- Right side wall of a bench grinder's frame; it carries one end of the axis on which the grinder's body tilts. 4,000 a year.
- Datum: the pivot axis and the wall's outer face.
- Pivot: a 9.9 mm journal with a 13 mm, 90 degree conical head, to lie sunk in the outer face.
- Lock disc on the body: 39 mm across, its face 6.2 mm inside the datum face. The wall should back against it, with 0.3 mm free.
- An M6 weld nut (7.9 mm pilot) on the outer face, 14.5 mm below the pivot, pulls the wall outward with 800 N.
- Frame floor: 3 mm steel, edge 184 mm long and 10 mm inside the datum face, underside 173 mm below the pivot.
- Bowl: 200 mm across, centred 80 mm inside the datum face, underside 35 mm above the pivot, corner radius 20 mm. It swings 110 degrees forward.
- Share of weight: 55 N. Dusty, wiped damp.

The wall must be stiff at the pivot and yet narrow enough for the bowl to swing past. I press it from 3 mm S355 in its cold-forming grade, which takes the 2.5 mm inside bends and welds to the floor.

The neck is 36 mm wide, and the bowl clears it by about 1 mm at full tilt. Below, the edge sweeps out to the floor's full 184 mm. Two ribs, 2.5 mm high, follow that edge and make up for the narrow neck.

Round the ear, a rim turns in to 5.9 mm from the outer face. It leaves 0.3 mm to the lock disc and backs the ear when the 800 N comes on. The pivot hole is 10 mm, countersunk to 13.5 mm; the nut's hole is 8 mm.

The bottom corner is pressed with the wall. It ends in a short flat, so the weld lies beyond the bend. Ribs, rim and foot all point inward, so one stroke forms them.

The model, in OpenSCAD:

```openscad
/*
Right cheek, about its pivot: y points up, and z outward from the outer face.
FOOT_H and the names in _Z are heights above the bench.
*/

$fn = 96;

FOOT_H = 12;
FRAME_D = 184;
FRAME_T = 3;

// the ear and its turned-in rim; inside radius of rim and foot
PIVOT_Z = 185;
EAR_R = 17.5;
RIM_Z = 154;
RIM_H = 5.9;
RIM_FLARE = 6;
PRESS_R = 2.5;

// the cheek's edge runs down from the ear, and sweeps out to the knee
NECK_W = 36;
NECK_Z = 111;
SWEEP_R = 20;
KNEE_Z = 63;
KNEE_R = 6;

// the ribs follow that edge: inset, top's height above the bench, last x, groove radius, height
RIB_IN = 10;
RIB_TOP = 132;
RIB_END = 80;
RIB_R = 3.5;
RIB_H = 2.5;

CHEEK_FOOT = 10;  // each cheek is pressed with its corner, and butt welded to the floor, ground flush
PIVOT_HOLE = 10;
PIVOT_SINK = 13.5;
NUT_HOLE = 8;  // for the pilot of a weld nut DIN 929 M6
LOCK_R = 14.5;

eps = 0.01;

// Points along an arc of n segments, both ends included.
function arc(centre, radius, from, to, n) =
    [for (i = [0:n]) let (a = from + (to - from) * i / n) centre + radius * [cos(a), sin(a)]];

// A solid through layers of points, each layer clockwise from above and equally long.
module loft(layers) {
    n = len(layers[0]);
    last = len(layers) - 1;

    polyhedron(
        points = [for (layer = layers) each layer],
        faces = concat(
            [[for (i = [n - 1:-1:0]) i]],
            [for (k = [0:last - 1]) for (i = [0:n - 1])
                let (a = k * n + i, b = k * n + (i + 1) % n)
                each [[a, b, b + n], [a, b + n, a + n]]],
            [[for (i = [0:n - 1]) last * n + i]]
        ),
        convexity = 6
    );
}

// A cheek's cut edge, about its pivot, as deep as its foot.
module cheek_outline(top, bottom) {
    knee = KNEE_Z - PIVOT_Z;
    neck = NECK_Z - PIVOT_Z;
    half = [[FRAME_D / 2, bottom], [FRAME_D / 2, knee], [NECK_W / 2, neck], [NECK_W / 2, top]];

    translate([0, 0, -CHEEK_FOOT])
        linear_extrude(CHEEK_FOOT + eps)
            offset(r = KNEE_R) offset(delta = -KNEE_R)
                offset(r = -SWEEP_R) offset(delta = SWEEP_R)
                    polygon(concat(half, [for (i = [3:-1:0]) [-half[i].x, half[i].y]]));
}

// A rib's groove: down the neck, and out along the slanting edge, with round ends.
// It opens at the outer face, or at the inner face if inset by the thickness.
module rib_groove(inset) {
    run = [FRAME_D - NECK_W, 2 * (KNEE_Z - NECK_Z)];
    slope = run / norm(run);
    bend = slope.x / (1 - slope.y);  // tangent of half the turn
    turn = 2 * atan(bend);
    radius = RIB_R + inset;
    z = RIB_R - RIB_H;
    corner = [NECK_W / 2 - RIB_IN, NECK_Z - PIVOT_Z - RIB_IN * bend];
    bend_r = SWEEP_R + RIB_IN;
    centre = corner + [bend_r, bend_r * bend];
    end = corner + slope * ((RIB_END - corner.x) / slope.x);
    top = [corner.x, RIB_TOP - PIVOT_Z];

    steps = 5;
    open = acos((z + inset - eps) / radius);  // from the groove's bottom to its mouth

    loft([
        for (i = [0:steps])
            let (
                a = open * (i + 0.5) / (steps + 0.5),
                w = radius * sin(a),
                outline = concat(
                    arc(top, w, 180, 0, 14),
                    arc(centre, bend_r - w, 180, 180 + turn, 12),
                    arc(end, w, turn, turn - 180, 14),
                    arc(centre, bend_r + w, 180 + turn, 180, 12)
                )
            )
            [for (p = outline) [p.x, p.y, z - radius * cos(a)]]
    ]);
}

module rib_grooves(inset) {
    rib_groove(inset);
    mirror([1, 0, 0]) rib_groove(inset);
}

// The outline of the pressed sheet, moved inward by inset.
function form_outline(inset) =
    let (
        wide = FRAME_D / 2 + 2 * CHEEK_FOOT - inset,
        rim = RIM_Z - RIM_FLARE - PIVOT_Z - inset,
        foot = FOOT_H - PIVOT_Z + inset,
        side = concat(
            arc([EAR_R + RIM_FLARE, RIM_Z - PIVOT_Z], RIM_FLARE + inset, 180, 270, 10),
            [[wide, rim], [wide, foot]]
        )
    )
    concat(
        arc([0, 0], EAR_R - inset, 180, 0, 36),
        side,
        [for (i = [len(side) - 1:-1:0]) [-side[i].x, side[i].y]]
    );

// The pressed sheet, with its rim and foot turned in.
module cheek_form() {
    press = PRESS_R + FRAME_T;

    // [inset, z], from the inner face down to the cut edge, and up to the outer face
    section = concat(
        arc([press, -press], PRESS_R, 90, 180, 6),
        [[FRAME_T, -2 * CHEEK_FOOT], [0, -2 * CHEEK_FOOT]],
        arc([press, -press], press, 180, 90, 8)
    );

    loft([for (s = section) [for (p = form_outline(s[0])) [p.x, p.y, s[1]]]]);
}

d = NUT_HOLE;
holes = [[0, -LOCK_R]];

module above_neck() {
    translate([-FRAME_D / 2, NECK_Z - PIVOT_Z, -RIM_H - CHEEK_FOOT])
        cube([FRAME_D, 2 * (PIVOT_Z - NECK_Z), CHEEK_FOOT]);
}

difference() {
    union() {
        difference() {
            intersection() {
                cheek_form();
                cheek_outline(2 * EAR_R, -PIVOT_Z);
            }
            above_neck();
        }
        rib_grooves(FRAME_T);
    }
    rib_grooves(0);

    // countersunk pivot hole
    translate([0, 0, -2 * CHEEK_FOOT])
        cylinder(h = 2 * CHEEK_FOOT + 1, d = PIVOT_HOLE);
    translate([0, 0, -PIVOT_SINK / 2])
        cylinder(h = PIVOT_SINK / 2 + eps, r1 = 0, r2 = PIVOT_SINK / 2 + eps);

    for (p = holes)
        translate([p.x, p.y, -2 * CHEEK_FOOT])
            cylinder(h = 2 * CHEEK_FOOT + 1, d = d);
}
```
